We hang a whole lift-assist arm from a slewing spindle, and this piece joins the two. Datum is the top face of the column's flange, 280 mm in diameter, which bolts up against it. Six M16 screws come up through the flange on a 220 mm circle, at 15 degrees and every 60 from there, and reach 20 mm above datum.

The spindle's shank is 90 mm in diameter and has a 100 mm head just below datum. A fixed casting turns relative to this piece, with its underside 34 mm above datum. Six M12 screws in that casting, on a 154 mm circle, must be reached from below with a key. The flange has two 56 mm openings for it, at 97 mm radius, at 105 and 285 degrees.

The arm tilts the joint with 3 kN m. A stop lug on the rim takes 12 kN at 190 mm radius. 40 needed yearly.

The tilt pulls hardest on one screw: 4 x 3 kN m / (6 x 0.22 m) = 9 kN. That asks for real thread depth, so the disc is 22 mm thick and tapped right through. It still clears the casting above by 12 mm.

I cut the blank from S355 plate by laser and turn it to 270 mm, with a 90.08 mm bore that slides over the shank and rests on the head. S355 welds readily both to the spindle and to the stop lug on the rim.

Between the M16 threads I put six 56 mm holes at 97 mm radius. Two line up with the flange's openings, and as the arm is slewed a key reaches each M12 screw in turn. The other four save weight: all six together take out about 2.5 kg. Some 19 mm of steel remains between each large hole and the nearest thread.

CAD program (build123d, mm):

```python
"""Spindle disc."""

import math
from build123d import *

PITCH = {4: 0.7, 5: 0.8, 6: 1, 8: 1.25, 10: 1.5, 12: 1.75, 16: 2, 20: 1.5, 9.73: 0.907, 13.16: 1.337, 20.96: 1.814}
TAP_DRILL = {5: 4.2, 6: 5, 8: 6.8, 10: 8.5, 12: 10.2, 16: 14, 20: 18.5, 9.73: 8.8, 13.16: 11.8}
DISC_D, DISC_T = 270, 22
KEY_HOLE, KEY_PCD = 56, 194  # between the column's screws: they lighten the disc, and let a key pass
SPINDLE_D = 90
FLANGE_PCD = 220
FLANGE_TURN = 15
SPACER_CHAMFER = 0.5
UP = (Align.CENTER, Align.CENTER, Align.MIN)
MZ = (0, 0, -1)


def sin(degrees):
    return math.sin(math.radians(degrees))


def cos(degrees):
    return math.cos(math.radians(degrees))


def tan(degrees):
    return math.tan(math.radians(degrees))


def spot(origin, way, x=None):
    """A place at origin with its z along way."""
    return Location(Plane(origin, x_dir=x, z_dir=way))


def circle_of(d, count, start=0):
    return [(d / 2 * cos(start + 360 * k / count), d / 2 * sin(start + 360 * k / count)) for k in range(count)]


def outline(points, radius=0, plane=Plane.XY):
    """A polygon of (x, y) or (x, y, radius) with rounded corners."""
    turning = sum(a[0] * b[1] - b[0] * a[1] for a, b in zip(points, points[1:] + points[:1]))
    points = points if turning > 0 else points[::-1]
    with BuildSketch(plane) as sketch:
        Polygon(*[p[:2] for p in points], align=None)
        for p in points:
            if r := p[2] if len(p) > 2 else radius:
                fillet(sketch.vertices().sort_by_distance((*p[:2], 0))[0], r)
    return sketch.sketch


def half_section(points):
    """A turned piece's section, as (radius, z)."""
    return outline(points, plane=Plane.XZ)


def drilled(at, along, d, through):
    return {"at": at, "along": along, "d": d, "depth": through + 1}


def tapped(at, along, size, deep, through=False):
    """A thread, deep long; a blind one is drilled three pitches further."""
    full = deep + 2.5 * PITCH[size] * through
    return {"at": at, "along": along, "d": TAP_DRILL[size], "depth": full + 3 * PITCH[size], "tap": size, "tap_depth": full, "pitch": PITCH[size]}


def cut_holes(holes):
    """Cuts the holes into the piece that is being built."""
    for hole in holes:
        d, tip = hole["d"], hole["d"] / 2 / tan(59)
        with Locations(spot(hole["at"], hole["along"])):
            Cylinder(hole.get("ream", d) / 2, hole["depth"], align=UP, mode=Mode.SUBTRACT)
            if "tap" in hole:
                Cylinder(hole["tap"] / 2, hole["tap_depth"], align=UP, mode=Mode.SUBTRACT)
            if "countersink" in hole:
                Cone(hole["countersink"] / 2, 0, hole["countersink"] / 2, align=UP, mode=Mode.SUBTRACT)
            with Locations((0, 0, hole["depth"])):
                Cone(d / 2, 0, tip, align=UP, mode=Mode.SUBTRACT)


def tapped_plate(points, size, t):
    return [tapped((x, y, t), MZ, size, t, True) for x, y in points]


def sleeve_profile(d, bore, length, c=SPACER_CHAMFER):
    return [(bore / 2 + c, 0), (d / 2 - c, 0), (d / 2, c), (d / 2, length - c), (d / 2 - c, length), (bore / 2 + c, length), (bore / 2, length - c), (bore / 2, c)]


FLANGE_SCREWS = circle_of(FLANGE_PCD, 6, FLANGE_TURN)
KEY_TURN = FLANGE_TURN + 90
KEY_POINTS = circle_of(KEY_PCD, 6, KEY_TURN)  # through flange and disc, a key reaches each M12 screw in the casting above as the arm is slewed
DISC_BORE = SPINDLE_D + 0.08
DISC_PROFILE = sleeve_profile(DISC_D, DISC_BORE, DISC_T, 1)
DISC_HOLES = tapped_plate(FLANGE_SCREWS, 16, DISC_T) + [drilled((x, y, DISC_T), MZ, KEY_HOLE, DISC_T) for x, y in KEY_POINTS]
profile = DISC_PROFILE
holes = DISC_HOLES

with BuildPart() as piece:
    revolve(half_section(profile), axis=Axis.Z)
    cut_holes(holes)

result = piece.part
```
